This is the visible half of a lamp remote's case. It guides the keys and clamps the parts inside. Datum: centre of the seam plane, z up.

- Lower half: 74 x 22 mm, 5 mm corner radii, with a lip 71.9 x 20 mm that rises 1 mm above the seam.
- Circuit board: top face at z = −0.9 mm, with 2.7 mm holes at (−25, −5.6) and (25, 5.6) mm. Screws of 2.2 x 6.5 mm come up through them from seats at z = −3 mm, and must hold case and board.
- Rubber keypad: mat top at z = 3.7 mm. Four 7 mm keys at x = ±5 and ±15 mm rise to z = 6.5 mm and should stand at least 0.8 mm proud.
- Indicator lamp on the board at (23.5, 1.6) mm; it must be seen.
- Cable grommets, neck 4.5 mm, on the seam at both ends.

It is held in the hand; 100,000 a year.

The keypad fixes the height. The ceiling lies on the mat at z = 3.7 mm, and a 1.8 mm wall puts the top face at 5.5 mm, so the keys stand 1 mm proud. Their holes are 7.4 mm, which leaves 0.2 mm all round.

Two bosses reach down to the board and clamp it when the screws are tightened. They are 4.4 mm at the tip with a 1.7 mm pilot hole, and the screws bite about 4.4 mm. No further fixing is needed.

A rebate 1.1 mm deep takes the lower half's lip and hides the seam's gap. Each end has half of a 4.2 mm hole, so closing the case squeezes the grommets. A 1.6 mm hole shows the indicator lamp.

The upper edges are rounded by 2.5 mm for the hand. I mould the part in ABS, which gives a good visible surface, in a two-plate mould parted at the seam.

CAD program (FreeCAD, mm):

```python
"""Remote top."""

import math

import FreeCAD as App
import Part
from FreeCAD import Vector

WALL = 1.8
DRAFT = 1
BOSS_D = 5
PILOT_D = 1.7
PLAY = 0.2
LIP = 1
BOARD_T = 1
REMOTE_L, REMOTE_W, REMOTE_H, REMOTE_R, REMOTE_EDGE = 74, 22, 11, 5, 2.5
CONTROL_Z = 3.6
REMOTE_SCREWS = ((-25, -5.6), (25, 5.6))
KEYS = 4
KEY_PITCH = 10
KEY_D = 7
PILOT_LAMP = (23.5, 1.6)
RELIEF_NECK = 4.5
RELIEF_HOLE = RELIEF_NECK - 0.3  # the housings squeeze the neck


def rounded(length, width, radius, height):
    box = Part.makeBox(length, width, height, Vector(-length / 2, -width / 2, 0))
    upright = [e for e in box.Edges if abs(e.Vertexes[0].Z - e.Vertexes[1].Z) > height / 2]
    return box.makeFillet(radius, upright)


def case_block(inset):
    """Half of the remote's outside, or of the room in it, standing on its seam at z = 0."""
    x, y = REMOTE_L / 2 - inset, REMOTE_W / 2 - inset
    radius, height = REMOTE_R - inset, REMOTE_H / 2 - inset
    lean = height * math.tan(math.radians(DRAFT))
    cx, cy = x - radius, y - radius  # centre of the corner rounding

    along = Part.makePolygon([
        Vector(-x, -cy, 0),
        Vector(x, -cy, 0),
        Vector(x - lean, -cy, height),
        Vector(-x + lean, -cy, height),
        Vector(-x, -cy, 0),
    ])
    across = Part.makePolygon([
        Vector(-cx, -y, 0),
        Vector(-cx, y, 0),
        Vector(-cx, y - lean, height),
        Vector(-cx, -y + lean, height),
        Vector(-cx, -y, 0),
    ])
    parts = [
        Part.Face(along).extrude(Vector(0, 2 * cy, 0)),
        Part.Face(across).extrude(Vector(2 * cx, 0, 0)),
    ]
    for px, py, turn in ((cx, cy, 0), (-cx, cy, 90), (-cx, -cy, 180), (cx, -cy, 270)):
        corner = Part.makeCone(radius, radius - lean, height, Vector(0, 0, 0), Vector(0, 0, 1), 90)
        corner.Placement = App.Placement(Vector(px, py, 0), App.Rotation(Vector(0, 0, 1), turn))
        parts.append(corner)

    block = parts[0].multiFuse(parts[1:]).removeSplitter().Solids[0]
    top = [e for e in block.Edges if all(abs(v.Z - height) < 1e-4 for v in e.Vertexes)]
    return block.makeFillet(REMOTE_EDGE - inset, top)


dish, board, ceiling = case_block(0).cut(case_block(WALL)), CONTROL_Z + BOARD_T - REMOTE_H / 2, REMOTE_H / 2 - WALL

rebate = rounded(REMOTE_L - WALL, REMOTE_W - WALL, REMOTE_R - WALL / 2, LIP + 0.1)
relief = Part.makeCylinder(RELIEF_HOLE / 2, REMOTE_L, Vector(-REMOTE_L / 2, 0, 0), Vector(1, 0, 0))

bosses = [
    Part.makeCone(BOSS_D / 2 - 0.3, BOSS_D / 2 - 0.2, ceiling - board, Vector(x, y, board))
    for x, y in REMOTE_SCREWS
]
pilots = [
    Part.makeCylinder(PILOT_D / 2, ceiling - board + 0.5, Vector(x, y, board))
    for x, y in REMOTE_SCREWS
]

keys = [
    Part.makeCylinder(KEY_D / 2 + PLAY, REMOTE_H, Vector((i - (KEYS - 1) / 2) * KEY_PITCH, 0, 0))
    for i in range(KEYS)
]
lamp = Part.makeCylinder(0.8, REMOTE_H, Vector(*PILOT_LAMP, 0))

result = dish.cut(rebate).cut(relief).multiFuse(bosses)
for tool in pilots + keys + [lamp]:
    result = result.cut(tool)
result = result.removeSplitter()
Part.show(result)
```
